For a video aerial on a stiff 3.6 mm stem with a thin lead under 2 mm, the quadcopter needs an optional holder on its upper deck that points the stem nearly upright in flight, or lays it level towards the tail when the battery is off. It is clamped by two existing M3 screws 30 mm apart, under their 7 mm washers; without it these screws enter their threads by 12.5 mm, and at least 6 mm must remain. Measured from the line of the screws, a camera seat begins 8.5 mm ahead and the battery's pad 18.4 mm behind; the stem must go in and out by hand although its connectors do not pass a closed hole, and 500 are needed a year.

The screws can spare 6.5 mm, so the base is 6.2 mm thick and leaves 6.3 mm of thread. It spans both screws with 3.2 mm holes.

Two sleeves of 6.5 mm diameter give the two directions: one 14 mm long leaning 7° from upright, the other lying flat towards the tail. The flat one ends 13 mm behind the screws, clear of the battery.

Each sleeve has a 2 mm slit along its length. The thin lead slips in sideways and the stem is then pushed in from the free end, so no connector has to pass. Most of the bore is 4 mm and free; only the last 4 mm narrows to 3.45 mm and pinches the stem. That is a pinch of 0.15 mm, and powder printing can miss a bore by 0.2 mm, so a trial print must show that both sleeves hold a stem, and the 3.45 mm be corrected if they do not, before a batch is made.

Two slit sleeves in different directions suit powder printing, and 500 a year justify no mould. PA12 is springy enough for the pinch, but it creeps under the washers, so the screws must only be snugged. Left so, they would work loose in the quadcopter's vibration, and they also hold the upper deck and the camera's plate, so medium-strength threadlocker goes into the threads that they enter. It sets for a day before flight, and a hex key still undoes the screws. The model below still has the untried 3.45 mm.

The part in build123d (millimetres):

```python
"""Stem holder. Two slit sleeves: the thin lead passes the slit, and the stem is pushed in from the free end.
It goes under the two rear cone washers, sleeve to the tail; the deck screws then still enter their standoffs by two diameters.
PA12 creeps, so these screws are only snugged, with medium-strength threadlocker in the standoffs' threads."""

from build123d import *

M3_CLEAR = 3.2
POST = (15, 25.5)
LEAD_IN = 0.4
HOLDER_H = 6.2
HOLDER_OUTLINE = [(14.5, -6, 6), (19, -1, 3), (17, 3, 2.5), (13.5, 2.5, 3), (11, 1, 5)]
CLIP_D, CLIP_SLIT, CLIP_BLEND = 6.5, 2, 1
STEM_D = 3.6  # standard RG402 stem
CLIP_BORE = STEM_D + 0.4
CLIP_GRIP, CLIP_OVAL, CLIP_GRIP_L = STEM_D - 0.15, STEM_D + 0.3, 4  # each sleeve pinches the stem at its free end
STEM_AT, STEM_LEAN, STEM_L = (-5.5, -3.5), 7, 14
LEAD_CLIP_AT, LEAD_CLIP_L, LEAD_CLIP_ROOT_D = (3, -13, 2.5), 15, 7.2
STANDING, HANGING = (Align.CENTER, Align.CENTER, Align.MIN), (Align.CENTER, Align.CENTER, Align.MAX)


def outline(corners):
    """A face through corners (x, y, radius)."""
    with BuildSketch() as sketch:
        with BuildLine():
            FilletPolyline([c[:2] for c in corners], radius=[c[2] for c in corners], close=True)
        make_face()
    face = sketch.face()
    return face if face.normal_at().Z > 0 else -face


def left(corners):
    return [(-x, *rest) for x, *rest in corners]


def whole(half):
    """Both halves of an outline that is symmetric about x = 0."""
    return half + [c for c in left(half)[::-1] if c[0]]


def pair(*places):
    return [(s * x, y) for x, y in places for s in (1, -1)]


stem = Plane(STEM_AT).rotated((STEM_LEAN, 0, 0)).offset(STEM_L)
lead = Plane(LEAD_CLIP_AT, x_dir=(1, 0, 0), z_dir=(0, -1, 0))
root = HOLDER_OUTLINE[0][1] - LEAD_CLIP_AT[1]
with BuildPart() as holder:
    extrude(outline(whole(HOLDER_OUTLINE)), amount=HOLDER_H)
    with Locations(stem):
        Cylinder(CLIP_D / 2, STEM_L, align=HANGING)
    fillet(holder.edges(Select.NEW).filter_by_position(Axis.Z, HOLDER_H - 0.01, HOLDER_H + 0.01), CLIP_BLEND)
    with Locations(lead):
        Cylinder(CLIP_D / 2, root, align=HANGING)
    with Locations(lead.offset(-root)):
        Cone(LEAD_CLIP_ROOT_D / 2, CLIP_D / 2, 2 * CLIP_BLEND, align=STANDING)
    for mouth, length in ((stem, STEM_L + CLIP_BLEND), (lead, LEAD_CLIP_L)):
        with BuildSketch(mouth):
            SlotOverall(CLIP_OVAL, CLIP_GRIP, rotation=90)
            Rectangle(CLIP_SLIT, CLIP_D, align=(Align.CENTER, Align.MAX))
        extrude(amount=-length, mode=Mode.SUBTRACT)
        with Locations(mouth.offset(-CLIP_GRIP_L)):
            Cylinder(CLIP_BORE / 2, length - CLIP_GRIP_L, align=HANGING, mode=Mode.SUBTRACT)
        with Locations(mouth):
            Cone(CLIP_GRIP / 2 - LEAD_IN, CLIP_GRIP / 2 + LEAD_IN, 4 * LEAD_IN, align=HANGING, mode=Mode.SUBTRACT)
    split(bisect_by=Plane.XY, keep=Keep.TOP)
    with Locations(pair((POST[0], 0))):
        Hole(M3_CLEAR / 2)

result = holder.part
```
